- Upper end of a diffusion pump's boiler. The cooled barrel is bolted onto it and taken off for service.
- Datum: the joint face and the pump's axis.
- Barrel: 114 mm foot with a centring spigot, 84.6 mm across and 4 mm long. Six M5 screws on a 103 mm circle, the first 30° from the foreline, reach 5.4 mm below the joint face.
- Seal: FKM O-ring, 85 mm inside, 2.5 mm cord, to be squeezed 20 to 28% with the metal faces touching.
- Boiler shell: 304L tube, 88.9 mm outside and 84.9 mm inside, top edge 5.5 mm below the joint face. The seam must be helium tight, without pockets that trap gas.
- Room: an upright foreline tube begins 59 mm from the axis.
- Vacuum and hot oil inside. The joint may reach 150 °C, at which a thermal cut-out on the barrel's foot stops the heater.
- Yearly need: 400.

This ring joins a welded boiler to a barrel that comes off, so it needs a seal face on top and a weld seat below. It is turned from 304L, like the tube it is welded to, and then drilled and tapped.

The O-ring groove is a plain step, 91.6 mm across and 1.9 mm deep. The barrel's spigot closes its inner side, so no separate inner wall has to be cut. The squeeze is (2.5 − 1.9) / 2.5 = 24%. The cord's 4.9 mm² fills 74% of the 3.5 × 1.9 mm space, which leaves room for the hot rubber to swell.

The 85 mm bore lies flush with the shell's. Their seam is therefore open to the inside, where it can be welded without a trapped gap behind it. An 89.4 mm socket, 1 mm deep, centres the tube.

At 6.5 mm thick, the flange gives the M5 screws 5.4 mm of thread and keeps 3.6 mm between groove and socket. The 114 mm rim clears the foreline tube by 2 mm.

CAD program (FreeCAD, mm):

```python
"""Boiler flange."""

import math

import FreeCAD as App
import Part
from FreeCAD import Vector

EDGE = 0.5  # chamfer of turned rims
SHELL_PLAY = 0.5
GLAND_W = 3.3
GLAND_DEEP = 1.9
SHELL_D = 88.9
JOINT_D = 114
JOINT_PCD = 103
JOINT_SCREWS = 6
JOINT_START = 30
FLANGE_T = 6.5
FLANGE_BORE, FLANGE_SOCKET = 85, 1  # flush with the shell's bore, so that their seam lies open


def disc(d, z0, z1):
    return Part.makeCylinder(d / 2, z1 - z0, Vector(0, 0, z0))


flange = disc(JOINT_D, -FLANGE_T, 0)
rims = [e for e in flange.Edges if isinstance(e.Curve, Part.Circle)]
flange = flange.makeChamfer(EDGE, rims)

cuts = [
    disc(FLANGE_BORE, -FLANGE_T - 1, 1),
    disc(FLANGE_BORE + 2 * GLAND_W, -GLAND_DEEP, 1),  # the barrel's spigot closes this gland
    disc(SHELL_D + SHELL_PLAY, -FLANGE_T - 1, FLANGE_SOCKET - FLANGE_T),
]
for i in range(JOINT_SCREWS):
    a = math.radians(JOINT_START + i * 360 / JOINT_SCREWS)
    hole = disc(5, -FLANGE_T - 1, 1)
    hole.translate(Vector(math.cos(a), math.sin(a), 0) * (JOINT_PCD / 2))
    cuts.append(hole)

for c in cuts:
    flange = flange.cut(c)

result = flange.removeSplitter()
Part.show(result)
```
